Three 12 V batteries slide in and out under a metal shelf at a robot's tail. Their bare tabs reach up to 2 mm below it and must never short on it, or on the edge of the sheet band round it. Please design the insulation, 40 a year.

Datum: the body's middle, y toward the tail, x to the right as you look that way. The shelf and the band's lower edge lie in one plane and start at y 55.5. The band's outer corners are (±133.5, 134.4), (±99.1, 175.4), (±52.7, 202.2) and (0, 211.5). The tabs travel along y, within x ±94.4. A latch bolt rises through a 13 x 5 slot in the shelf, centred at (62, 179.7), and must stay free. The batteries' 30 A fuses lie beyond the spring contacts that press on the tabs, so nothing limits a short at the tabs themselves: it can draw several hundred amperes. A battery's lid lies 6 mm below the tops of its tabs. Sonar discs sit flush in the band's outer face; their grilles start 6.7 mm above its lower edge and must stay free.

With only 2 mm between tab and shelf, the insulation has to be thin and has to stay put when a tab rubs it. I use 0.5 mm self-adhesive PET film, which leaves 1.5 mm free. A coat of paint would scratch through. It is cut on the laser, as 40 a year don't justify a die.

It is 198 mm wide, almost 5 mm more than the tabs' path on each side. The shelf's outer corners stay bare, because no tab gets there. At the tail it runs out to the band's outer face, so the raw sheet edge that a battery meets first is covered from below. That alone would leave the edge's outer corner and the face above it bare, and a battery held over 2 mm too high on its way in would strike them with its tabs, up to 6 mm above the edge. The middle battery would touch with both tabs at once, which is a dead short. So there are four more strips of the same film, 53.5 x 6.5 mm, one on each flat of the band's outer face between (99.1, 175.4) and (-99.1, 175.4). Set flush with the liner's underside, they end 6 mm above the edge, just below the discs' grilles. They are cut apart from the liner, because film this thick would spring back if it were folded up round the edge. The model draws them as one with it.

The opening for the latch is 15 x 7, 1 mm larger all round than the slot, so that the bolt doesn't catch the film and peel it.

CAD program (build123d, mm):

```python
"""Shelf liner.

The part's x and y count from the body's middle, y toward the tail; z counts from the floor.
BODY_Y, TAIL_Y and LATCH_X are in the robot's own axes: y forward from the drive axle, x to the right as it drives.
"""

from math import cos, radians, sin
from build123d import *

Z = Vector(0, 0, 1)
SHEET = 1.5
DOOR_T = 2
HALF_W = 135
INNER_W = HALF_W - SHEET
BODY_Y, APEX = -43.5, 211.5  # the body's middle, and from there to the tip of each sonar array
TAIL_Y = -219
SONAR_ANGLES = (10, 30, 50, 90)
FACET = INNER_W / sum(cos(radians(a)) for a in SONAR_ANGLES)
BAND_Z = 184
BAND_END = 55.5
LINER_T = 0.5
STRIP_W = 6.5  # from the liner's underside up the band's outer face
DOOR_FACE = TAIL_Y - DOOR_T
LATCH_X = -62


def facet_corners(inset=0.0):
    """The corners of a sonar array from its right end to its left, about the body's middle."""
    corner, right = Vector(0, APEX), []
    for before, after in zip((-SONAR_ANGLES[0], *SONAR_ANGLES), SONAR_ANGLES):
        middle = radians(before + after) / 2
        right.append(corner - Vector(sin(middle), cos(middle)) * (inset / cos(radians(after - before) / 2)))
        corner += Vector(cos(radians(after)), -sin(radians(after))) * FACET
    return [(p.X, p.Y) for p in right[::-1]] + [(-p.X, p.Y) for p in right[1:]]


KEEPER, KEEPER_AT = (13, 5), (-LATCH_X, BODY_Y - DOOR_FACE + 2.2)

corners = facet_corners()[1:-1]
with BuildPart() as liner:
    with BuildSketch(Plane.XY.offset(BAND_Z)):
        Polygon((corners[0][0], BAND_END), *corners, (corners[-1][0], BAND_END), align=None)
        with Locations(KEEPER_AT):
            RectangleRounded(KEEPER[0] + 2, KEEPER[1] + 2, 1, mode=Mode.SUBTRACT)
    extrude(amount=LINER_T, dir=-Z)
    # Four strips of the same film keep the tabs off the band's outer face; they are drawn as one with the liner
    with BuildSketch(Plane.XY.offset(BAND_Z - LINER_T)):
        Polygon(*facet_corners(-LINER_T)[1:-1], *corners[::-1], align=None)
    extrude(amount=STRIP_W, dir=Z)

result = liner.part
```
